Please design the fixed half of a folding joint for a drone's arm. The datum is the joint's centre, x outward along the arm, z parallel to the pins.

A fixed tube, 40 mm outside, comes from -x and ends at x = -14. The moving half is a tongue 33.75 mm thick, from y = -34 to 34, with its back face at x = -8. From x = 10 to 14 a lug on it reaches y = 37.1, and its corner makes the stop at 75°. From x = 14 outward the moving half is a round sleeve, 47 mm outside, which your part must clear. Two 8 mm pins at (0, ±26) join them: one is the pivot, the other a lock pin pulled by hand. The arm folds 75° about the pin at +26 or 90° about the one at -26. Open or folded, the tongue stops against your part at x = -8.2, as far out as y = ±40. The lock pin must also hold it folded, behind the tongue's back face.

Three leads, up to 4.2 mm thick, pass through the middle. The rotor lifts 190 N, 640 mm out, along z or y. Spray and dust; 720 a year.

Both pins need support at each end, so this is a clevis: two 8 mm ears, 34 mm apart, on a floor that is also the stop. The floor is 80 mm wide, to catch the folded tongue.

The moment is 190 N x 640 mm = 122 N m. When the thrust lies along the pins, the ears, 42 mm between middles, share 2.9 kN over two pins: 1.45 kN a hole, or 23 MPa on 8 x 8 mm. The 5.8 mm floor works harder. An ear pulls about 10 mm beyond the sleeve, which over 30 mm of width gives some 86 MPa. I choose 7075-T6, milled and anodised, with the holes of both ears made in line.

Two further holes, at (4.1, 12.4) and (7.5, -13.95), put the lock pin behind the folded tongue. The tube is bonded 42 mm deep in a 40.1 mm bore, with two M3 screws. The leads get a 26 mm way with a chamfered mouth.

The part in build123d (millimetres):

```python
"""Root knuckle. The clevis of a fold. Its floor stops the tongue, open or folded; pivot and lock pin, in either hole, carry the thrust through both ears.
Moved to the park hole beside the pivot, the lock pin keeps the arm folded."""

import math
from collections import namedtuple
from build123d import *

TUBE_D = 40
PIN_Y, EAR_R, EAR_T, TONGUE_H = 26, 8, 8, 34
KNUCKLE_H = TONGUE_H + 2 * EAR_T
BUTT_X, EAR_X = -EAR_R - 0.2, 13.5
ROOT_BACK, ROOT_END, STOP_Y = -14, -56, 40
SLEEVE_D, SLEEVE_FLATS, CABLE_BORE, TUBE_SEAT_D = 47, 46, 26, TUBE_D + 0.1
ROOT_SCREW_X = -38
PIN_D = 8
BORE_CHAMFER = 1.5
DROP_RANGE, SWING_RANGE = 90, 75  # nose and tail; the diagonal arms, which stop before they meet
PARK_LEVER = 7.5
PITCH = {2.5: 0.45, 3: 0.5, 4: 0.7, 5: 0.8, 6: 1, 8: 1.25, 10: 1.5}
CUT = Mode.SUBTRACT
SIDES = (1, -1)
UP, DOWN = (0, 0, 1), (0, 0, -1)
Hole = namedtuple("Hole", "at along d depth kind", defaults=["through"])  # kind: through, blind, reamed, tapped, blind tapped


def facing(at, up=UP):
    """A place whose z axis points along up."""
    return Plane(at, z_dir=up).location


def block(xs, ys, zs, r=0, mode=Mode.ADD):
    """A box between the given faces, its upright edges rounded by r."""
    with BuildSketch(Plane.XY.offset(min(zs)), mode=Mode.PRIVATE) as plan:
        with Locations((sum(xs) / 2, sum(ys) / 2)):
            size = abs(xs[1] - xs[0]), abs(ys[1] - ys[0])
            RectangleRounded(*size, r) if r else Rectangle(*size)
    extrude(plan.sketch, abs(zs[1] - zs[0]), mode=mode)


def outline(corners):
    """A flat face through (u, v) or (u, v, radius) corners."""
    with BuildSketch(mode=Mode.PRIVATE) as shape:
        Polygon(*[c[:2] for c in corners], align=None)
        for u, v, r in (c for c in corners if len(c) > 2 and c[2]):
            fillet(shape.vertices().sort_by_distance((u, v, 0))[0], r)
    return shape.sketch


def prism(face, plane, start, end, mode=Mode.ADD):
    extrude(plane.offset(start) * face, end - start, dir=plane.z_dir, mode=mode)


def revolved(profile):
    """The solid that (radius, z) corners sweep about the z axis."""
    return Solid.revolve((Plane.XZ * outline(profile)).face(), 360, Axis.Z)


def turned(profile, at=Location(), mode=Mode.ADD):
    add(at * revolved(profile), mode=mode)


def pilot_depth(hole):
    return hole.depth + 3 * PITCH[hole.d]


def drilled(holes):
    for hole in holes:
        r, profile = hole.d / 2, [(0, -0.5), (hole.d / 2, -0.5), (hole.d / 2, hole.depth)]
        if hole.kind == "blind tapped":
            r -= PITCH[hole.d] / 2
            profile += [(r, hole.depth), (r, pilot_depth(hole))]
        point = r / math.tan(math.radians(59)) if hole.kind.startswith("blind") else 0
        turned([*profile, (0, profile[-1][1] + point)], facing(hole.at, hole.along), CUT)


def sleeve_face():
    """The outside of a knuckle's sleeve, with a flat for each screw head."""
    with BuildSketch() as face:
        Circle(SLEEVE_D / 2)
        Rectangle(SLEEVE_FLATS, SLEEVE_D + 2, mode=Mode.INTERSECT)
    return face.sketch


def tube_seat(mouth, floor):
    """A bore for a bonded tube along x, with a lead-in, and the cable way beyond it."""
    r, way, depth = TUBE_SEAT_D / 2, CABLE_BORE / 2, abs(floor - mouth)
    turned([(0, 0), (r + 0.5, 0), (r, 0.5), (r, depth), (way, depth), (way, depth + 40), (0, depth + 40)], facing((mouth, 0, 0), (floor - mouth, 0, 0)), CUT)


def sleeve_screws(x):
    return [Hole((x, s * SLEEVE_FLATS / 2, 0), (0, -s, 0), 3, 4, "tapped") for s in SIDES]


def ease_cable_way(x, inward):
    """A chamfer where the cables bend out of the bore."""
    r = CABLE_BORE / 2
    turned([(0, 0), (r + BORE_CHAMFER, 0), (r, BORE_CHAMFER), (0, BORE_CHAMFER)], facing((x, 0, 0), (inward, 0, 0)), CUT)


def park_hole(side, angle):
    """Where the lock pin stands behind the tongue of an arm that has folded by angle about the pivot on that side."""
    return tuple((Pos(0, side * PIN_Y) * Rot(0, 0, side * angle) * Pos(-EAR_R - PIN_D / 2 - 0.05, -side * PARK_LEVER)).position)[:2]


PARK_HOLES = [park_hole(1, SWING_RANGE), park_hole(-1, DROP_RANGE)]
ROOT_KNUCKLE_PINS = [Hole((*p, KNUCKLE_H / 2), DOWN, PIN_D, KNUCKLE_H, "reamed") for p in [(0, PIN_Y), (0, -PIN_Y), *PARK_HOLES]]
EAR_Y = PIN_Y + EAR_R

with BuildPart() as knuckle:
    prism(sleeve_face(), Plane.YZ, ROOT_END, ROOT_BACK)
    block((ROOT_BACK, BUTT_X), (-STOP_Y, STOP_Y), (-KNUCKLE_H / 2, KNUCKLE_H / 2))
    ear = outline([(BUTT_X, -EAR_Y), (EAR_X, -EAR_Y, EAR_R), (EAR_X, EAR_Y, EAR_R), (BUTT_X, EAR_Y)])
    for bottom in (-KNUCKLE_H / 2, TONGUE_H / 2):
        prism(ear, Plane.XY, bottom, bottom + EAR_T)
    tube_seat(ROOT_END, ROOT_BACK)
    ease_cable_way(BUTT_X, -1)
    drilled(ROOT_KNUCKLE_PINS + sleeve_screws(ROOT_SCREW_X))

result = knuckle.part
```
